- Soft tip for the thumb and the little finger of a prosthetic hand: grips cups, keys and paper. 300 a year.
- Seat: the digit ends in a flat shoulder, 11.8 mm wide and 11.4 mm deep, rounded.
- Peg on the shoulder, measured from it: 6.2 x 5.8 mm for the first 5 mm, then a step out to 7.8 x 7.4 mm, tapering to 4.8 x 4.4 mm at 11.9 mm.
- Load: 15 N in a pinch, 50 N at most, on the pad about 10 mm from the shoulder.
- It must stay on in use, yet be replaced by hand when worn.
- It should look like a fingertip.
- Sweat, soap, warm cups.

Grip and easy replacement both ask for a stretchy skin, so this is a silicone cap pressed in a two-plate mould round a core shaped like the peg.

The hollow copies the peg exactly. To pass the barb, the neck has to stretch from 6.2 to 7.8 mm, about a quarter, which silicone does on the way on, on the way off, and when it is stripped from the mould's core. Once seated, the step holds it without glue.

The wall is 2.8 mm round the neck and 2 mm over the barb. The cap is 17 mm long, so about 5 mm of solid silicone lies ahead of the peg and the fingertip feels soft.

Its root matches the shoulder, so no edge catches. On the back a nail outline is sunk 0.45 mm deep. It is part of the mould and needs no second piece.

The model, in CadQuery:

```python
"""Small fingertip cap."""

import math
import cadquery as cq

CAPS = {"large": (20, 6.8, 6.6), "small": (17, 5.9, 5.7)}  # length, half width, half depth
NAIL_FROM, NAIL_DEPTH = 0.6, 0.45  # share of the cap's length; step at the nail's root
CORE_WALL, CORE_BARB, CORE_NECK = 2.8, 0.8, 5
SIDES = (1, -1)


def section(x, half, z0, z1, above, below):
    """An outline across X, widest at z = 0. above, below: how full it is there; 2 is an ellipse."""
    edges = []
    for high, n in ((z1, above), (z0, below)):
        fine, power = [], 2 / n
        for k in range(401):
            t = k * math.pi / 400
            fine.append(cq.Vector(x, half * math.copysign(abs(math.cos(t)) ** power, math.cos(t)), high * (math.sin(t) ** power if 0 < k < 400 else 0)))
        run = [0]
        for a, b in zip(fine, fine[1:]):
            run.append(run[-1] + (b - a).Length)
        points, i = [fine[0]], 0
        for k in range(1, 12):
            s = run[-1] * k / 12
            while run[i + 1] <= s:
                i += 1
            points.append(fine[i] + (fine[i + 1] - fine[i]) * ((s - run[i]) / (run[i + 1] - run[i])))
        points.append(fine[-1])
        ways = [cq.Vector(0, 0, way * high).normalized() * (run[-1] / 12) for way in SIDES]
        edges.append(cq.Edge.makeSpline(points, tangents=ways, parameters=list(range(13)), scale=False))
    return cq.Wire.assembleEdges(edges)


def rounded(row, depth):
    """Rows that close the far end over a depth, as a dome."""
    x, half, z0, z1, above, below = row
    return [
        (x - depth * (1 - math.sqrt(1 - f * f)), half * f, z0 * f, z1 * f, above, below)
        for f in (1, 0.99, 0.97, 0.93, 0.87, 0.8, 0.7, 0.6, 0.5, 0.4, 0.3, 0.2, 0.12)
    ]


def even(rows, count):
    """Rows at even steps, on curves that pass through the given ones without overshoot."""
    steps = [math.hypot(b[0] - a[0], max(abs(v - u) for u, v in zip(a[1:4], b[1:4]))) for a, b in zip(rows, rows[1:])]
    rates = [[(v - u) / h for u, v in zip(a, b)] for a, b, h in zip(rows, rows[1:], steps)]
    slopes = [rates[0], *([2 * p * q / (p + q) if p * q > 0 else 0 for p, q in zip(a, b)] for a, b in zip(rates, rates[1:])), rates[-1]]
    out = []
    for i in range(count):
        s, k = i * sum(steps) / (count - 1), 0
        while k < len(steps) - 1 and s > steps[k]:
            s, k = s - steps[k], k + 1
        t, h = s / steps[k], steps[k]
        out.append([
            (1 + 2 * t) * (1 - t) ** 2 * a + t * (1 - t) ** 2 * h * p + t * t * (3 - 2 * t) * b + t * t * (t - 1) * h * q
            for a, b, p, q in zip(rows[k], rows[k + 1], slopes[k], slopes[k + 1])
        ])
    return out


def body(rows, count=20):
    """A smooth solid through rows."""
    return cq.Workplane(obj=cq.Solid.makeLoft([section(*r) for r in even(rows, count)]))


def tip_core(size):
    """The barbed peg that a cap is pulled over."""
    length, wide, deep = CAPS[size]

    def outline(grow):
        return (
            cq.Sketch()
            .rect(2 * (wide - CORE_WALL + grow), 2 * (deep - CORE_WALL + grow))
            .vertices()
            .fillet(2 + grow)
            .reset()
        )

    neck = cq.Workplane("YZ").placeSketch(outline(0)).extrude(CORE_NECK)
    barb = (
        cq.Workplane("YZ", origin=(CORE_NECK, 0, 0))
        .placeSketch(outline(CORE_BARB), outline(-0.7).moved(cq.Location((0, 0, 0.7 * length - CORE_NECK))))
        .loft()
    )
    return neck.union(barb)


def cap_skin(size):
    """A fingertip's outside, with the sunk nail."""
    length, wide, deep = CAPS[size]
    rows = [
        (0, wide, -deep, deep, 2.9, 2.6),
        (0.3 * length, wide + 0.1, -deep, deep - 0.1, 2.6, 2.4),
        *rounded((length, wide - 0.3, 0.3 - deep, deep - 0.8, 2.4, 2.2), 0.5 * length),
    ]
    skin = body(rows)
    root, tip, half = NAIL_FROM * length, 0.93 * length, 0.6 * wide
    nail = (
        cq.Workplane("XY")
        .moveTo(root + 0.8, -half)
        .threePointArc((root, 0), (root + 0.8, half))
        .spline(
            [(0.84 * length, 0.72 * half), (tip, 0), (0.84 * length, -0.72 * half), (root + 0.8, -half)],
            includeCurrent=True,
        )
        .close()
        .extrude(2 * deep)
        .cut(skin.translate((0, 0, -NAIL_DEPTH)))
    )
    return skin.cut(nail)


size = "small"

result = cap_skin(size).cut(tip_core(size))
```
